This is the rear half of a robot's helmet. Styling has fixed the outside: an ellipsoid, 105 mm in radius across and upward, 113 mm toward the rear. Measure from its centre. The front half meets yours on the vertical plane through both ears.

A 28 mm neck post comes up through the bottom on the vertical axis and ends in a 60 mm flange inside, which is in place before the head is closed. At each ear a block inside backs the shell, 22 mm rearward of the seam and 20 mm up and down. A round cap, 76 mm across, later covers each ear; its 10 mm pin enters along the ear axis. No fastening may show outside the caps.

The head turns with its post. Expect knocks from hands, nothing more. It must be white, and 120 a year are needed.

The shape is an open bowl, widest at its rim, so it leaves a mould without undercuts. At 120 a year that makes it a vacuum-formed part: ABS, 3 mm thick, stiff enough for knocks because it is curved both ways, and easy to paint. The bowl has 2.1 times the area of its opening, so the sheet must start thicker than the wall: 6 mm leaves 2.9 mm on average, where 3 mm would leave 1.4 mm. A plug that pushes the sheet into the mould first keeps the wall more even.

The seam runs through the neck's axis, so the two halves close round the post although its flange is much larger than the opening. My half of that opening is cut to a 44 mm circle, 8 mm clear of the post all round. A notch of 6 mm radius at each ear is half of the hole for the cap's pin.

Two 3.4 mm holes at each ear take small screws into the block. They lie 16 mm behind the seam and 13 mm above and below the ear axis. That is 21 mm from the cap's centre, so the 38 mm radius of the cap hides them. The trimming jig cuts holes and notches after forming.

The part in FreeCAD (millimetres):

```python
"""Head back. The ellipsoid's centre lies at x = y = 0 and z = HEAD_Z; z points up, and y to the rear."""

import math
import FreeCAD as App
import Part
from FreeCAD import Vector

HEAD_Z, HEAD_R, HEAD_DEPTH, HEAD_WALL, NECK_HOLE_D = 1442, 105, 113, 3, 44
EAR_PIN_D = 10
EAR_SCREWS = (32, 26)
CLEAR = {3: 3.4, 4: 4.5, 5: 5.5, 6: 6.6}

CENTRE = Vector(0, 0, HEAD_Z)


def head_body(by=0.0):
    """The back half of the helmet, grown by so much."""
    rear = CENTRE + Vector(0, HEAD_DEPTH + by, 0)
    rim = CENTRE + Vector(HEAD_R + by, 0, 0)
    arc = Part.ArcOfEllipse(Part.Ellipse(rear, rim, CENTRE), 0, math.pi / 2)
    profile = Part.Wire([
        arc.toShape(),
        Part.LineSegment(rim, CENTRE).toShape(),
        Part.LineSegment(CENTRE, rear).toShape(),
    ])
    body = Part.Face(profile).revolve(CENTRE, Vector(0, 1, 0), 360)
    return body.rotated(CENTRE, Vector(0, 1, 0), 50)


def head_spot(y, z):
    """A point on the left side of the helmet, measured from its centre, and the outward normal there."""
    r, d = HEAD_R, HEAD_DEPTH
    x = r * math.sqrt(1 - (y / d) ** 2 - (z / r) ** 2)
    return Vector(x, y, z), Vector(x / r ** 2, y / d ** 2, z / r ** 2).normalize()


def head_screw_spots():
    """Where the screws of the back half sit, under the two ear caps."""
    spots = []
    for turn in (0, 180):
        rotation = App.Rotation(Vector(0, 1, 0), turn)
        for z in (-1, 1):
            point, normal = head_spot(EAR_SCREWS[0] / 2, z * EAR_SCREWS[1] / 2)
            spots.append((CENTRE + rotation.multVec(point), rotation.multVec(normal)))
    return spots


outer, room = head_body(), head_body(-HEAD_WALL)
half = outer.cut(room)
half = half.cut(Part.makeCylinder(NECK_HOLE_D / 2, 30, Vector(0, 0, HEAD_Z - HEAD_R - 15)))
half = half.cut(Part.makeCylinder(EAR_PIN_D / 2 + 1, 3 * HEAD_R, Vector(-1.5 * HEAD_R, 0, HEAD_Z), Vector(1, 0, 0)))
for point, normal in head_screw_spots():
    half = half.cut(Part.makeCylinder(CLEAR[3] / 2, 10, point - normal * 5, normal))

result = half.removeSplitter()
Part.show(result)
```
